- Job: centres a robot tool's adapter plate on the robot's flange. Screws carry the load; this part only locates.
- Datum: the joint face between plate and flange.
- Plate side: a recess 80.00 mm across and 6 mm deep, with a 0.5 mm chamfer at its mouth. A 70 mm passage runs on from its floor and must stay open.
- Robot side: a recess of 80 H7 with 7 mm of free depth.
- It must stay in the plate whenever the tool is taken off, and enter the robot by hand.
- Dry indoor use, with frequent tool changes.
- 200 a year.

One diameter can't do both jobs, since the two recesses are nominally equal and one must grip while the other slides. So I give the ring two. The lower 6 mm is 80.05 mm, a 0.05 mm press in the plate. The upper 6 mm is 79.98 mm, which always slips into an H7 recess. The change between them lies in the last 0.5 mm under the joint face, inside the plate's chamfer.

The press can't overload it: even if the ring took all the strain, 0.05/80 × 69,000 is 43 MPa, low for 6061-T6. The bore is 70 mm, flush with the passage, which leaves a 5 mm wall. I turn both fits in one chucking from thick tube, so that they are concentric, and mask them when the ring is anodised. Chamfers of 0.5 mm on the ends lead it in on both sides.

The part in FreeCAD (millimetres):

```python
"""Centring ring. Origin in the plate's face."""

import FreeCAD as App
import Part
from FreeCAD import Vector

EDGE = 0.5
SLIP = 0.02
FLANGE_PILOT_D = 80
PASSAGE_D = 70
RING_IN, RING_OUT, RING_TIGHT = 6, 6, 0.05  # the centring ring is r6 in the plate and h7 above it


def half_section(*points):
    """A closed outline of (diameter, z) points, to be revolved about z."""
    outline = [Vector(d / 2, 0, z) for d, z in points]
    return Part.Face(Part.makePolygon(outline + outline[:1]))


seat, spigot = FLANGE_PILOT_D + RING_TIGHT, FLANGE_PILOT_D - SLIP
section = half_section((PASSAGE_D, -RING_IN), (seat, -RING_IN), (seat, -EDGE), (spigot, 0), (spigot, RING_OUT), (PASSAGE_D, RING_OUT))
centring = section.revolve(Vector(0, 0, 0), Vector(0, 0, 1), 360)
end_edges = [e for e in centring.Edges
             if abs(e.CenterOfMass.z + RING_IN) < 1e-4 or abs(e.CenterOfMass.z - RING_OUT) < 1e-4]
centring = centring.makeChamfer(EDGE, end_edges)

result = centring
Part.show(result)
```
